- Links a crank to a lever in the lift of a shelf-carrying robot.
- Datum: crank-pin centre. The lever's pin lies 130 mm away and parallel.
- Crank end: takes the outer ring, 35 mm in diameter, of a GE20 spherical bearing, which makes up for small misalignment.
- Lever end: a 20 mm pin in a bush 23 mm outside and 12 mm long. The fork's gap is 26 mm, and a second rod takes half of it.
- Load: a pull of up to 5.6 kN, greatest with the lift lowered. The lever swings 47° in 3 s.
- Indoors, dry. 400 a year.

A rod that is only pulled can be a plain flat bar with two eyes. Half of the fork's gap, 13 mm, sets the thickness: 12 mm leaves 0.5 mm on each side, and matches the bush.

I cut the profile from S355 plate by laser, then drill and bore both eyes in one set-up, so that their 130 mm spacing and parallelism do not depend on re-clamping. The larger eye is bored 34.96 mm for a press fit on the bearing's ring and has 9 mm of wall. The smaller one is bored 23 mm in an eye of 36 mm.

That small eye is the weakest section: 5,600 N / (13 × 12 mm) = 36 MPa. The 24 mm shank sees 19 MPa. Fillets of 15 mm lead the shank into the eyes. Both bores have a lead-in on one face for pressing. The rod is tumbled and zinc-plated.

CAD program (FreeCAD, mm):

```python
"""Connecting rod."""

import math

import FreeCAD as App
import Part
from FreeCAD import Vector

LEAD_IN = 0.5
TIGHT = 0.04
ROD_L = 130
BUSH_D = 23
LINK_T = 12
EYE_R = 18
BALL_OD = 35
SHANK_W = 24
FILLET_R = 15


def blend(eye, r, along, side):
    """The fillet from an eye to the shank: its end on the eye, its end on the shank, its arc."""
    y = SHANK_W / 2 + FILLET_R
    dx = math.sqrt((r + FILLET_R) ** 2 - y ** 2)
    centre = eye + Vector(along * dx, side * y, 0)
    on_eye = eye + (centre - eye) * (r / (r + FILLET_R))
    on_shank = Vector(centre.x, side * SHANK_W / 2, 0)
    middle = (on_eye - centre) + (on_shank - centre)
    middle.normalize()
    arc = Part.Arc(on_eye, centre + middle * FILLET_R, on_shank).toShape()
    return on_eye, on_shank, arc


def cut_seat(body, point, d, t):
    """Cut a bore through a plate, with a lead-in on top."""
    body = body.cut(Part.makeCylinder(d / 2, t, point))
    lead_in = Part.makeCone(d / 2, d / 2 + LEAD_IN, LEAD_IN, point + Vector(0, 0, t - LEAD_IN))
    return body.cut(lead_in)


length = ROD_L
big_end = BALL_OD - TIGHT
big_r = max(EYE_R, big_end / 2 + 9)

big_eye = Vector(0, 0, 0)
small_eye = Vector(length, 0, 0)

sides = []
big_ends = []
small_ends = []
for side in (-1, 1):
    big_point, shank_start, big_arc = blend(big_eye, big_r, 1, side)
    small_point, shank_end, small_arc = blend(small_eye, EYE_R, -1, side)
    sides.append([big_arc, Part.LineSegment(shank_start, shank_end).toShape(), small_arc])
    big_ends.append(big_point)
    small_ends.append(small_point)
small_round = Part.Arc(small_ends[0], Vector(length + EYE_R, 0, 0), small_ends[1]).toShape()
big_round = Part.Arc(big_ends[1], Vector(-big_r, 0, 0), big_ends[0]).toShape()

profile = Part.Wire(sides[0] + [small_round] + sides[1][::-1] + [big_round])
rod = Part.Face(profile).extrude(Vector(0, 0, LINK_T))
rod = cut_seat(rod, big_eye, big_end, LINK_T)
rod = cut_seat(rod, small_eye, BUSH_D, LINK_T)

result = rod
Part.show(result)
```
